Inside our load-lock handler a wafer cassette stands on its H-bar end, held down by 30 N of its own weight and 18 N from two pressers. Something must keep it from sliding forward off its seat, yet let the H-bar pass over when the cassette is slid in from the front.

Take the front face of the seated H-bar as Y 0, positive toward the front, and the seat as Z 0. The seat has a pocket 1.5 mm deep, 116.2 wide, from Y −0.1 to 21.6, with R5.1 corners. It holds two M4 threads at Y 9.5, 49 each side of the middle; their countersunk heads are 8.96 mm.

During loading the lifted presser wheels are 208.3 above the seat. The cassette is 203.2 long and needs at least 2 mm of passage.

It must last 200,000 cassettes, dry, at 1e-5 mbar and up to 60 °C. Yearly need: 150.

The H-bar should cross easily one way and be held the other, so the stop is a low bar with two unequal ramps. It is milled from 304 flat bar, which takes the dry rubbing without a coating.

The entry ramp rises at 15°. The flank behind it falls at 25° and begins at the seated H-bar's front. To slide out, the cassette must climb it: (30 + 18) × tan 25° = 22 N before friction.

The crest is 2.5 above the seat. That leaves 208.3 − 203.2 − 2.5 = 2.6 mm of passage under the lifted wheels, against the 2 asked.

The bar is 116 × 21.5 and 4 thick, with 0.1 play all round in its pocket. The ramps end 0.2 below the seat, so the H-bar meets no upright edge.

Two countersunk M4 screws hold it. Their heads sink 0.8 below the crest, because the ramps already fall away within the heads' width.

The part in CadQuery (millimetres):

```python
"""H-bar stop. The cassette's H-bar slides up its long ramp on the way in, and is kept behind the short one. y = 0 on the screws' line, the brief's Y 9.5; z = 0 on the pocket's floor, 1.5 below the seat."""

from math import radians, tan
import cadquery as cq

CLAMP_D = 9.525
CLEAR = {3: 3.4, 4: 4.5, 5: 5.5, 6: 6.6, CLAMP_D: 10.3}
FLAT_HEAD = {4: (8.96, 2.5), 5: (11.2, 3)}  # ISO 10642: head, key
HBAR_L = 116
HBAR_R = 5
HBAR_Y = 204
HBAR_SCREW_X = 49
HBAR_FLANK_Y = 194.5  # front of the seated cassette's H-bar; this and HBAR_Y, the screws' line, are measured from the handler's tilt axis
HBAR_W, HBAR_RISE, HBAR_RAMPS = 21.5, 2.5, (25, 15)
HBAR_SINK = 1.5
HBAR_TOE = 0.2
HBAR_SCREW_SINK = 0.8
HBAR_T, HBAR_SPAN = HBAR_SINK + HBAR_RISE, (HBAR_FLANK_Y - HBAR_Y, HBAR_FLANK_Y + HBAR_W - HBAR_Y)
SIDES = (-1, 1)  # left, right

(rear, front), toe = HBAR_SPAN, HBAR_SINK - HBAR_TOE
rear_run, front_run = ((HBAR_T - toe) / tan(radians(angle)) for angle in HBAR_RAMPS)
stop = (
    cq.Workplane("XY", origin=(0, rear, 0))
    .box(HBAR_L, HBAR_W, HBAR_T, centered=(True, False, False))
    .edges("|Z")
    .fillet(HBAR_R)
)
for edge, crest in ((rear, rear + rear_run), (front, front - front_run)):
    ramp = (
        cq.Workplane("YZ")
        .polyline([(edge, toe), (crest, HBAR_T), (edge, HBAR_T)])
        .close()
        .extrude(HBAR_L, both=True)
    )
    stop = stop.cut(ramp)
stop = (
    stop.faces(">Z")
    .workplane(origin=(0, 0, HBAR_T))
    .pushPoints([(s * HBAR_SCREW_X, 0) for s in SIDES])
    .cskHole(CLEAR[4], FLAT_HEAD[4][0] + 2 * HBAR_SCREW_SINK, 90)
)

result = stop
```
